Each end of the drone's cabin has a door, and we want drizzle kept out and rattle stopped. That takes two seals a year.

Heights are from the ground, widths from the centreline. The cabin's end is a flat rim 20 mm deep, with its outside at ±260 mm and its top at 665 mm. It runs straight down to 302 mm and then curves inward. The shut door's frame is parallel to it, 2.8 mm away. That frame is flat out to about ±256 mm and up to 657 mm; beyond that it bends away.

Two hand latches pull the door in, so the seal mustn't push hard. Water that gets into the cabin has to find its way out at the bottom.

The seal is a soft foam strip bonded to the door's frame, so it swings clear of the opening when someone loads the cabin. Closed-cell foam doesn't soak up water.

It is 4.5 mm thick and is squeezed by 38% at the nominal 2.8 mm, and by about 25% where the latches let the door settle outward. That takes up small errors in the gap without a stiff push on the latches.

In outline it is an upside-down U, 15 mm wide. The outer edges at ±255 mm and 657 mm keep it on the frame's flat. Its sides then press on the rim over their full width, and its top over 12 mm. The legs stop at 302 mm, where the rim turns in. The bottom stays open as the drain.

Laser cutting makes each seal in one piece, so there are no joints at the upper corners.

The part in CadQuery (millimetres):

```python
"""Door seal."""

import cadquery as cq

CABIN_Z = 192
BILGE_R = 110
BILGE_Z = CABIN_Z + BILGE_R
SEAL_T, SEAL_W, SEAL_EDGE = 4.5, 15, (255, 657)  # soft, squeezed 25 to 38%; it sheds drizzle and stops rattle, and is open below to drain


def make_door_seal():
    y, z = SEAL_EDGE
    outline = [
        (y, BILGE_Z), (y, z), (-y, z), (-y, BILGE_Z),
        (SEAL_W - y, BILGE_Z), (SEAL_W - y, z - SEAL_W), (y - SEAL_W, z - SEAL_W), (y - SEAL_W, BILGE_Z),
    ]
    return (
        cq.Workplane("YZ")
        .polyline(outline)
        .close()
        .extrude(-SEAL_T)
        .edges("|X")
        .fillet(3)
    )


result = make_door_seal()
```
